A mixer motor hangs shaft-down over a dispensing head and drives a thin spindle through a coupling. The stand joins motor and head and keeps the two shafts in line. Datum: spindle axis at the head's top face.

1. Head: four M4 threads on a 47.14 mm square; two 4 mm pins at x = ±22.5, standing 4 mm proud.
2. Spindle: 5 mm thick, ends 33 mm up. Its bearing, 13 mm across, lies flush with the head's top face, and only the stand keeps it in its seat.
3. Motor: 56.4 mm square, 1.2 kg, pilot 38.1 x 1.6 mm, clearance holes on the same 47.14 mm square, shaft 21 mm long. Peak torque 0.8 N m at 3,000 rpm.
4. Coupling: 19 mm across, 25 mm long. Its clamping screws are reached from the front with the motor in place.
5. A flat guard closes that access, on two M3 screws 50 mm apart on the upright centre line.
6. Make 150 a year, for a place with resin and solvent splashes.

Both shafts must end up in line without adjustment, so the stand is one milled block of 6061. A pilot bore of 38.2 mm centres the motor, and a pin hole and slot place the stand on the head. The slot lets the pins' spacing vary. A 10 mm hole in the underside clears the spindle, and its rim holds down the bearing's outer ring.

Height follows from the shafts: 33 + 21 mm, and 3 mm between their ends, make 57 mm. The block is also 57 mm square, to match the motor. Four 5 mm holes run its full height, so one set of long screws clamps motor, stand and head together.

A window 34 mm wide, 43 mm high and 40.5 mm deep opens at the front for coupling and key. It leaves 7 mm of metal above and below, enough for the guard's M3 threads, and a solid rear wall of 16.5 mm. Its 8.5 mm corners let a stout cutter reach that depth.

The part in CadQuery (millimetres):

```python
"""Motor stand."""

import cadquery as cq


def both(size, middle=0):
    return middle - size, middle + size


def grid(xs, ys):
    return [(x, y) for x in xs for y in ys]


PITCH = {3: 0.5, 4: 0.7, 5: 0.8, 6: 1, 8: 1.25, 10: 1.5, 16: 2}
MOTOR_PILOT = 38.1
MOTOR_HOLES = grid(both(23.57), both(23.57))  # NEMA 23
PILOT_BORE = MOTOR_PILOT + 0.1
LEAD_IN, PIN_D, PIN_DEEP = 0.4, 4, 6  # the chamfer of a fitted bore; the head's pins, 4 thick, enter 4 deep, and the holes are reamed 6 deep
PIN_FLOAT = 1  # of two dowels, one enters a hole and the other a slot this much longer, in line with both
STAND_PINS = grid(both(22.5), [0])
BODY_FRONT = 28.5
STAND_H = 57
STAND_WINDOW = (34, 43, 8.5, 40.5)
STAND_HOLE = 10
PILOT_DEEP = 2
GUARD_SCREWS = grid([0], both(25))


def tap(size, plane, points, depth):
    """A blind thread; its core hole runs three pitches further."""
    core = round(size - PITCH[size], 1)
    thread = plane.pushPoints(points).circle(size / 2).extrude(-depth)
    return thread.union(plane.pushPoints(points).circle(core / 2).extrude(-depth - 3 * PITCH[size]))


def pin_hole(x, y):
    """A blind dowel hole; its drilling runs on past the reamer."""
    reamed, drilled = PIN_D / 2, PIN_D / 2 - 0.1
    return (
        cq.Workplane("XZ")
        .polyline([
            (0, 0),
            (reamed + LEAD_IN, 0),
            (reamed, LEAD_IN),
            (reamed, PIN_DEEP),
            (drilled, PIN_DEEP),
            (drilled, PIN_DEEP + 1),
            (0, PIN_DEEP + 1),
        ])
        .close()
        .revolve(360, (0, 0), (0, 1))
        .translate((x, y, 0))
    )


def pin_slot(x, y):
    """A dowel slot with a lead-in, in line with the other dowel's hole."""
    plane = cq.Workplane("XY", origin=(x, y, 0))
    mouth = PIN_D + 2 * LEAD_IN
    slot = plane.slot2D(PIN_FLOAT + PIN_D, PIN_D).extrude(PIN_DEEP)
    lead_in = plane.slot2D(PIN_FLOAT + mouth, mouth).extrude(LEAD_IN, taper=45)
    return slot.union(lead_in)


def make_motor_stand():
    width, height, corner, depth = STAND_WINDOW
    top = cq.Workplane("XY", origin=(0, 0, STAND_H))
    bottom = cq.Workplane("XY")
    front = cq.Workplane("XZ", origin=(0, -BODY_FRONT, STAND_H / 2))
    # the coupling's window
    window = front.rect(width, height).extrude(-depth).edges("|Y").fillet(corner)
    return (
        cq.Workplane("XY")
        .box(2 * BODY_FRONT, 2 * BODY_FRONT, STAND_H, centered=(True, True, False))
        .cut(window)
        .cut(top.circle(PILOT_BORE / 2).extrude(-PILOT_DEEP))
        .cut(top.circle(22 / 2).extrude(-10))
        .cut(bottom.circle(STAND_HOLE / 2).extrude(10))
        .cut(pin_hole(*STAND_PINS[0]))
        .cut(pin_slot(*STAND_PINS[1]))
        .cut(top.pushPoints(MOTOR_HOLES).circle(5 / 2).extrude(-STAND_H))
        .cut(tap(3, front, GUARD_SCREWS, 5))
    )


result = make_motor_stand()
```
